A floor-standing catering cabinet, washed down daily, needs its left lower side wall, 1,000 a year, which carries up to 50 kg from above and a 5 kg door, 530 mm wide. Measured back from the door's front face (y) and up from the ground (z), the wall meets a floor panel at z 150, a front rail from z 468 to 540 that reaches forward to y -3 with a 12 mm bevel on top, an upper side wall that stands on it at z 540 from y 12 to 800, with an inward lip from y 30, and a removable back at y 800 whose M4 screws sit 13 mm in from the wall's outer face at z 190 and 500. The door closes toward the plane y 58 below the rail, from z 125 up, and its two hinges take M4 screws in the wall at y 72, z 165, 205, 395 and 435.

One sheet of 304, 1.2 mm thick, laser-cut and folded, makes the wall and all its joints. Fifty kilograms on some 740 mm of sheet is under 1 MPa, so stiffness at the edges matters more than thickness.

Three edges are folded inward. A 32 mm jamb at y 58 faces the door and stiffens the hinge edge. A 25 mm lip at the rear takes the back's screws, and a 15 mm lip on top gives the upper wall a seat to weld to. Reliefs of 3 mm at the ends of each fold keep the corners from tearing. Left open, three of them, at the jamb's top and at both ends of the top lip, would be 3 mm openings above the floor that let in washing water, so they are welded shut and ground flush when the walls are joined. The upper wall has the same reliefs at the seam, so each weld there fills 3 x 6 mm. The model shows the reliefs open, as they leave the brake. Above z 468 the outline steps forward and follows the rail's bevel, so the wall closes the rail's end.

The door pulls at the upper hinge with 5 x 9.81 x 0.27 / 0.23 = 58 N. Sheet this thin holds no useful M4 thread, so the hinge and back positions are 5.4 mm holes for clinch nuts. These must be the hardened kind made for stainless sheet, since common ones are too soft to bite into 304. The model has only the holes and still lacks the nuts.

The part in OpenSCAD (millimetres):

```openscad
// Lower side left.

$fn = 96;

SKIN = 1.2;
PLATE = 3;
CLINCH_HOLE = 5.4;
HALF = 265;
DEPTH = 800;
LEG_H = 125;
RAIL_Z = 468;
SEAM_Z = 540;
JAMB_Y = 58;
JAMB_W = 32;
REAR_LIP = 25;
SEAM_LIP = 15;
SEAM_START = 30;
RAIL_Y = -3;
RAIL_BEVEL = 12;
BACK_X = 252;                // screws of the back
BACK_ZS = [190, 500];
HINGE_Y = 57;
HINGE_ZS = [185, 415];
HINGE_PITCH = [30, 40];

RELIEF = 2.5 * SKIN;         // depth and width of the bend reliefs
GAP = SKIN + 0.2;            // from the end of an edge to its lip
eps = 0.01;

HINGE_SCREWS = [for (z = HINGE_ZS, k = [-1, 1]) [HINGE_Y + HINGE_PITCH[0] / 2, z + k * HINGE_PITCH[1] / 2]];


function arc(c, r, from, to, steps = 24) =
    [for (i = [0 : steps]) let (a = from + (to - from) * i / steps) c + r * [cos(a), sin(a)]];


// Section of a folded edge: the plate lies along x, the lip stands up along y.
module folded(width, t = SKIN) {
    c = [2 * t, 2 * t];
    polygon(concat(
        [[RELIEF + eps, 0]],
        arc(c, 2 * t, 270, 180),
        [[0, width], [t, width]],
        arc(c, t, 180, 270),
        [[RELIEF + eps, t]]
    ));
}


// A flange along x, with the plate on its left and a relief at each end.
module flange(length, width, t = SKIN) {
    translate([RELIEF, 0, 0])
        rotate([90, 0, 90])
            linear_extrude(length - 2 * RELIEF)
                folded(width, t);
    translate([GAP, 0, 2 * t])
        cube([length - 2 * GAP, t, width - 2 * t]);
}


// The flat of the side, without the strips that the bends take up.
module plate() {
    linear_extrude(SKIN)
        polygon([
            [JAMB_Y + RELIEF, LEG_H],
            [DEPTH - RELIEF, LEG_H],
            [DEPTH - RELIEF, SEAM_Z - RELIEF],
            [SEAM_START, SEAM_Z - RELIEF],
            [SEAM_START, SEAM_Z],
            [RAIL_Y + RAIL_BEVEL, SEAM_Z],
            [RAIL_Y, SEAM_Z - RAIL_BEVEL],
            [RAIL_Y, RAIL_Z],
            [JAMB_Y + RELIEF, RAIL_Z]
        ]);
}


// The left-hand lower side, outer face at x = 0, with the door's jamb and the lips for the back and the upper side.
module lower_side() {
    difference() {
        rotate([90, 0, 90]) {
            plate();
            // The three bend reliefs above the floor are welded shut and ground flush; they are drawn open, as they leave the brake
            translate([JAMB_Y, RAIL_Z, 0]) rotate(-90) flange(RAIL_Z - LEG_H, JAMB_W);
            translate([DEPTH, LEG_H, 0]) rotate(90) flange(SEAM_Z - LEG_H, REAR_LIP);
            translate([DEPTH, SEAM_Z, 0]) rotate(180) flange(DEPTH - SEAM_START, SEAM_LIP);
        }
        for (z = BACK_ZS)
            translate([HALF - BACK_X, DEPTH, z])
                rotate([90, 0, 0])
                    cylinder(d = CLINCH_HOLE, h = 2 * PLATE, center = true);
        for (q = HINGE_SCREWS)
            translate([0, q[0], q[1]])
                rotate([0, 90, 0])
                    cylinder(d = CLINCH_HOLE, h = 2 * PLATE, center = true);
    }
}


lower_side();
```
